The front of an equipment cabinet on a driverless vehicle has to be closed by a panel that comes off for service. Measured from the centreline and the floor, the side skins' folded edges end at ±282 mm and the lid's lip ends at 866 mm. At the foot, a deck 8 mm thick with its top at 380 mm is pushed up to half a millimetre from the panel afterwards, over a frame plate at 372 mm. Behind it, two posts and a cross tube offer M4 threads at ±255 mm, at heights of 420, 750 and 852 mm, and at the centre at 852 mm. Loads on the deck may bump it. Fifty a year are wanted, in white.

The neighbours already bring their folded edges round to the front, so this panel can stay flat. That leaves one laser cut and white powder coating, with no bends to match. I choose 2 mm DC01, stiff enough against a bump because posts back it up near both edges and a tube along the top.

It measures 562 x 492.5 mm, which leaves a 1 mm seam to the sides and the lid. That hides the tolerance of the folded neighbours.

The lower edge goes down to 372.5 mm, half a millimetre over the frame plate and 7.5 mm below the deck's top. Once the deck is in, its edge covers the joint, and only the half-millimetre seam between deck and panel shows. Seven 4.5 mm holes take the M4 screws. The lowest pair is at 420 mm, above the deck, so the panel can be unscrewed without moving it.

The part in build123d (millimetres):

```python
"""Cabinet front."""

from functools import cache
from build123d import *

SEAM = 1  # gap between two skins
SKIN = 2
DECK_Z = 380
DECK_T = 8
CABINET_X = 274
CABINET_RETURN_Y, CABINET_FLANGE_Z = 282, 866
FRONT_SCREWS = [(0, 852)] + [(s * 255, z) for s in (-1, 1) for z in (420, 750, 852)]
TOP_Z = DECK_Z - DECK_T
CLEAR = {3: 3.4, 4: 4.5, 5: 5.5, 6: 6.6, 8: 9, 10: 11}
DOWN = (Align.CENTER, Align.CENTER, Align.MAX)
CUT = Mode.SUBTRACT


def frame(origin, z=(0, 0, 1), x=None):
    return Location(Plane(origin, x_dir=x, z_dir=z))


def on(face, points):
    """Places in the x and y of a face, which is a Location or a height."""
    face = face if isinstance(face, Location) else Pos(0, 0, face)
    return [face * Pos(*p) for p in points]


def holes(places, d, depth):
    """Holes that run in against each place's z."""
    with Locations(*places):
        Cylinder(d / 2, depth, align=DOWN, mode=CUT)


def block(x, y, z, mode=Mode.ADD):
    """A box between two values on each axis."""
    with Locations((sum(x) / 2, sum(y) / 2, sum(z) / 2)):
        return Box(abs(x[1] - x[0]), abs(y[1] - y[0]), abs(z[1] - z[0]), mode=mode)


CABINET_FRONT = frame((CABINET_X, 0, 0), (-1, 0, 0), (0, -1, 0))


@cache
def make_cabinet_front():
    with BuildPart() as panel:
        block((CABINET_X, CABINET_X + SKIN), (SEAM - CABINET_RETURN_Y, CABINET_RETURN_Y - SEAM), (TOP_Z + SEAM / 2, CABINET_FLANGE_Z - SEAM))
        holes(on(CABINET_FRONT, FRONT_SCREWS), CLEAR[4], SKIN)
    return panel.part


result = make_cabinet_front()
```
